This tube makes the leg of a walking aid adjustable by 80 mm in steps of 16 and joins it to the thigh cuff. Measured up from its lower end, a 7 mm rod enters from the top with a plug 10.3 mm across and 16 long; the plug has a 3 mm sprung ball facing forward, which rests between 22 and 102, and 7.5 above the ball a 2.5 mm cross pin that reaches 7.3 behind the centre line. A clamping collar with a 17 x 2 thread, 15.5 inside its crests, screws over the top 11 mm, and a split ring with an 11.4 mm spigot, 3 long, stands in the mouth. The cuff turns on a 2.5 mm pin 9.6 behind the centre line and 17 up, between lugs 9.6 apart. Loads are 13 N crosswise at the cuff and 100 N lengthwise. It is worn outdoors; 40,000 a year.

I mould the whole tube in glass-filled nylon, 122 mm long and 15 mm outside, and arrange it so that it needs no machining. The six 2.5 mm ball holes face forward and the cross pin's slot faces back, so the two mould halves form them, and the thread too. The slot is closed at both ends. It keeps the tube from turning and stops the travel at 80 mm.

Two cores form the bore and meet halfway, where it is 10.4 mm. Each needs draft, so the ends open to 11.6. The plug is therefore loose near the ends, and the clamp at the top has to take out the play.

The thread stands on the tube, with its root at 15.2, so the collar's crests pass over the 15 mm below it.

The cuff's lug is 9 mm wide, slit down the middle to keep its walls even, with a 2.7 mm hole in which the pin turns. That hole runs sideways, so neither the mould halves nor the bore's cores can form it: the mould also needs a side core, a 2.7 mm pin that draws out behind one wing. Two swept wings, 3 mm thick and 40 across, flank the foot.

The part in CadQuery (millimetres):

```python
"""Sleeve."""

import math
import cadquery as cq

DRAFT = 1
CROSS_PIN_D = 2.5
SLEEVE_D, SLEEVE_BORE, SLEEVE_L, BORE_DRAFT = 15, 10.4, 122, 0.55  # the bore at its waist, where two cores meet
HOLE_D = 2.5
HOLE_FIRST = 22
HOLE_PITCH = 16
HOLE_COUNT = 6
WING_T, WING_HALF, WING_SWEEP, WING_H, SHOULDER_H, WING_EDGE, WING_BLEND = 3, 20, 27, 33, 52, 1, 2
COLLAR_THREAD, COLLAR_PITCH, COLLAR_GRIP = 17, 2, 11  # a coarse thread that stands on the tube, so the collar's crests clear tube and pin
THREAD_DEPTH = 0.9
THREAD_ANGLE = 60
PLUG_SOCKET = 8
PLUG_BALL = 3.5
CUFF_PIVOT = (-9.6, 17)
CUFF_LUG_R = 3
SLEEVE_LUG_W = 9
LUG_HOLE_D = 2.7
COLLAR_SEAT = COLLAR_GRIP + 1
COLLAR_Z, COLLAR_TURNS = SLEEVE_L - COLLAR_SEAT, math.ceil(COLLAR_SEAT / COLLAR_PITCH)

HOLES = [HOLE_FIRST + HOLE_PITCH * k for k in range(HOLE_COUNT)]
WING_ROOT = COLLAR_THREAD / 2 + 0.3
WING_BEND = 4


def drawn(wire, back, front, taper=DRAFT):
    """A prism along z about that outline, which narrows toward +z by the taper."""
    grow = math.tan(math.radians(taper))
    ends = [wire.offset2D(-z * grow, "intersection")[0].moved(cq.Location((0, 0, z))) for z in (-back, front)]
    return cq.Solid.makeLoft(ends, True)


def wing_side(offset):
    """Corners of one side of the bent wall, that far in front of its middle."""
    sweep = math.radians(WING_SWEEP)
    reach, root = WING_HALF + 6, WING_ROOT + 1
    tip = (-(reach - root) * math.tan(sweep) + offset * math.cos(sweep), reach + offset * math.sin(sweep))
    corner = (offset, root + offset * math.tan(sweep / 2))
    return [tip, corner, (corner[0], -corner[1]), (tip[0], -tip[1])]


FLANK = math.tan(math.radians(THREAD_ANGLE / 2))
THREAD_LAND = COLLAR_PITCH / 2 - THREAD_DEPTH * FLANK


def thread_groove(floor, land):
    """One turn of a groove that opens outward, that wide at the radius of its floor."""
    depth = THREAD_DEPTH + 0.1
    outer = land / 2 + depth * FLANK
    helix = cq.Wire.makeHelix(COLLAR_PITCH, COLLAR_PITCH, floor)
    return (
        cq.Workplane("XZ")
        .polyline([(floor, land / 2), (floor + depth, outer), (floor + depth, -outer), (floor, -land / 2)])
        .close()
        .sweep(cq.Workplane(obj=helix), isFrenet=True)
    )


r, (lug_x, lug_z) = SLEEVE_D / 2, CUFF_PIVOT

# wings
wings = (
    cq.Workplane("XY")
    .polyline(wing_side(WING_T / 2) + wing_side(-WING_T / 2)[::-1])
    .close()
    .extrude(SHOULDER_H + 5)
)
wings = wings.edges("|Z and >X").fillet(WING_BEND + WING_T / 2)
wings = (
    wings.edges("|Z")
    .filter(lambda e: abs(e.Center().x + WING_T / 2) < 0.01)
    .fillet(WING_BEND - WING_T / 2)
)
outline = cq.Wire.makePolygon(
    [
        (-WING_HALF, 0.6, 0),
        (WING_HALF, 0.6, 0),
        (WING_HALF, WING_H, 0),
        (r - 1, SHOULDER_H, 0),
        (1 - r, SHOULDER_H, 0),
        (-WING_HALF, WING_H, 0),
    ],
    close=True,
)
outline = outline.fillet2D(2, [v for v in outline.Vertices() if v.Y < 1])
outline = outline.fillet2D(6, [v for v in outline.Vertices() if abs(v.Y - WING_H) < 0.01])
wings = wings.intersect(cq.Workplane(obj=drawn(outline, 12, 4).moved(cq.Location(cq.Plane.named("YZ")))))

# the edges round the side that faces +x, without the long ones at the bends
wings = (
    wings.faces()
    .filter(lambda f: f.normalAt().x > 0.5)
    .edges()
    .filter(lambda e: e.Length() < 40)
    .fillet(WING_EDGE)
)

# tube
tube = (
    cq.Workplane("XZ")
    .moveTo(0, 0)
    .lineTo(r - 1.5, 0)
    .tangentArcPoint((r, 1.5), relative=False)
    .lineTo(r, SLEEVE_L - COLLAR_GRIP - 0.5)
    .lineTo(COLLAR_THREAD / 2, SLEEVE_L - COLLAR_GRIP)
    .lineTo(COLLAR_THREAD / 2, SLEEVE_L - 0.8)
    .lineTo(COLLAR_THREAD / 2 - 0.8, SLEEVE_L)
    .lineTo(0, SLEEVE_L)
    .close()
    .revolve(360, (0, 0, 0), (0, 1, 0))
)
sleeve = wings.union(tube)
sleeve = (
    sleeve.edges("|Z")
    .filter(lambda e: abs(e.Center().x - WING_T / 2) < 0.01 and abs(e.Center().y) < r)
    .fillet(WING_BLEND)
)

# lug for the cuff's pin
root_x, root_r = 2 - r, CUFF_LUG_R + 0.3
lean = (CUFF_LUG_R - root_r) / (root_x - lug_x)
rise = math.sqrt(1 - lean**2)
lug = (
    cq.Workplane("XZ")
    .moveTo(lug_x + CUFF_LUG_R * lean, lug_z - CUFF_LUG_R * rise)
    .lineTo(root_x + root_r * lean, lug_z - root_r * rise)
    .threePointArc((root_x + root_r, lug_z), (root_x + root_r * lean, lug_z + root_r * rise))
    .lineTo(lug_x + CUFF_LUG_R * lean, lug_z + CUFF_LUG_R * rise)
    .threePointArc((lug_x - CUFF_LUG_R, lug_z), (lug_x + CUFF_LUG_R * lean, lug_z - CUFF_LUG_R * rise))
    .close()
    .extrude(SLEEVE_LUG_W, both=True)
)
lug_plan = (
    cq.Workplane("XY")
    .polyline([
        (lug_x - 4, 0.1 - SLEEVE_LUG_W / 2),
        (0, -0.1 - SLEEVE_LUG_W / 2),
        (0, 0.1 + SLEEVE_LUG_W / 2),
        (lug_x - 4, SLEEVE_LUG_W / 2 - 0.1),
    ])
    .close()
    .extrude(SHOULDER_H)
)
lug_gap = (
    cq.Workplane("XY")
    .polyline([(lug_x - 5, -1.3), (0, -1.1), (0, 1.1), (lug_x - 5, 1.3)])
    .close()
    .extrude(SHOULDER_H)
)
sleeve = sleeve.union(lug.intersect(lug_plan).cut(lug_gap))

# thread
groove = thread_groove(COLLAR_THREAD / 2 - THREAD_DEPTH, THREAD_LAND)
for k in range(-1, COLLAR_TURNS):  # moulded with the tube
    sleeve = sleeve.cut(groove.translate((0, 0, COLLAR_Z + (k + 0.5) * COLLAR_PITCH)))

# bore
mouth = SLEEVE_BORE / 2 + SLEEVE_L / 2 * math.tan(math.radians(BORE_DRAFT))
bore = (
    cq.Workplane("XZ")
    .polyline([(0, 0), (mouth, 0), (SLEEVE_BORE / 2, SLEEVE_L / 2), (mouth, SLEEVE_L), (0, SLEEVE_L)])
    .close()
    .revolve(360, (0, 0, 0), (0, 1, 0))
)
sleeve = sleeve.cut(bore)

# holes for the cross pin
pin_holes = (
    cq.Workplane("YZ", origin=(r - 1, 0, 0))
    .pushPoints([(0, z) for z in HOLES])
    .circle(HOLE_D / 2)
    .extrude(2.5, both=True)
)
sleeve = sleeve.cut(pin_holes)

# guide slot
half = CROSS_PIN_D / 2
slot_z = (HOLES[0] + HOLES[-1]) / 2 + PLUG_BALL + PLUG_SOCKET / 2
slot = cq.Sketch().rect(2 * (half + 0.15), HOLES[-1] - HOLES[0] + 2 * half).vertices().fillet(half)
guide_slot = (
    cq.Workplane("YZ", origin=(-SLEEVE_D / 2 - 1, 0, slot_z))
    .placeSketch(slot)
    .extrude(SLEEVE_D / 2 - 2, taper=0.5)
)
sleeve = sleeve.cut(guide_slot)

# hole for the cuff's pin
lug_hole = (
    cq.Workplane("XZ")
    .moveTo(lug_x, lug_z)
    .circle(LUG_HOLE_D / 2)
    .extrude(SLEEVE_LUG_W / 2 + 1, both=True)
)
sleeve = sleeve.cut(lug_hole)

result = sleeve
```
